Two infrared lamps look out of a toy robot's cheeks, and a receiver sits between them in the same hollow head. Design the holder for one lamp. Light may leave only at the front: any leak backward reaches the receiver and reads as an obstacle.

The lamp is 3 mm in diameter and 4.6 long with a domed tip and no flange. Its two leads, 0.4 mm square, leave the back at 2.54 mm pitch and are soldered 1.4 mm or more behind it.

The holder goes into a 4.4 mm bore, square to the cheek's face, from outside; the bore is open behind, and 2.5 mm of depth is free for the holder: there its edge toward the nose would meet the rubber shield round the receiver, while the leads, in the middle, have room to go on. At the cheek's outer side the bore breaks out, in a notch 3.3 mm high and 1.3 mm deep. Toward the nose, the side of the head leaves only 2.2 mm from the lamp's axis; elsewhere the front is free. It shows, so it should look like a lens ring. We need 600,000 a year.

A plain ring would leave the lamp's back open, so this is a cup. Its floor is 0.6 mm thick, with two 0.7 mm holes for the leads, which black glue closes afterwards.

The shank is 4.25 mm for the 4.4 bore, and the lamp's bore is 3.15. That leaves a wall of only 0.55 mm, so I mould it in black nylon 6, which fills thin walls well. The black must be carbon black, in the glue too, because many black dyes let infrared through. The shank is 2.4 mm long, within the 2.5 that is free.

The shoulder, 4.6 mm across, covers most of the bore's edge above and below and makes the visible ring, 0.9 mm high with a rounded nose. On the side toward the head it is shaved to 2.15 mm from the axis to pass the 2.2 that is free, so a slit of 0.05 mm stays there. The mould parts at the shoulder, so above and below the line is hidden against the cheek. In the notch at the cheek's outer side the line and a little of the black shank stay in view, so the line must be free of flash.

CAD program (CadQuery, mm):

```python
"""Sensor collar."""

import cadquery as cq

EDGE_R = 0.4
PLAY = 0.1  # on each side of a locating face
LEAD_IN = 0.2  # chamfer of pegs and bores
GLUE = 0.15  # on the diameter of a glued seat
COLLAR_D, COLLAR_NOSE_D, COLLAR_H = 4.6, 4.1, 0.9
COLLAR_SHANK_D, COLLAR_SHANK_L, COLLAR_FLOOR, COLLAR_HOLE_D = 4.25, 2.4, 0.6, 0.7
COLLAR_TRIM = 0.15
LED_D = 3
LED_PITCH = 2.54
LED_SINK = COLLAR_SHANK_L - COLLAR_FLOOR


def led_leads():
    return [(0, LED_PITCH / 2), (0, -LED_PITCH / 2)]


def make_collar():
    """A cup that is shut behind its emitter; black glue fills the holes round the leads. Its shoulder lies on z = 0."""
    bore, shank = (LED_D + GLUE) / 2, COLLAR_SHANK_D / 2
    section = [(0, -COLLAR_SHANK_L), (shank - LEAD_IN, -COLLAR_SHANK_L), (shank, LEAD_IN - COLLAR_SHANK_L), (shank, 0),
               (COLLAR_D / 2, 0), (COLLAR_D / 2, COLLAR_H / 2), (COLLAR_NOSE_D / 2, COLLAR_H), (bore, COLLAR_H), (bore, -LED_SINK), (0, -LED_SINK)]
    collar = (
        cq.Workplane("XZ")
        .polyline(section)
        .close()
        .revolve(360, (0, 0), (0, 1))
        .edges("%CIRCLE")
        .filter(lambda edge: edge.radius() > bore + PLAY and edge.Center().z > PLAY)
        .fillet(EDGE_R)
    )
    # the shoulder is shaved where it passes the side of the head
    trim = (
        cq.Workplane("XY")
        .circle(COLLAR_D)
        .moveTo(COLLAR_TRIM, 0)
        .circle(COLLAR_D / 2)
        .extrude(COLLAR_H)
    )
    holes = (
        cq.Workplane("XY")
        .workplane(offset=-LED_SINK)
        .pushPoints(led_leads())
        .circle(COLLAR_HOLE_D / 2)
        .extrude(-COLLAR_FLOOR)
    )
    return collar.cut(trim).cut(holes)


result = make_collar()
```
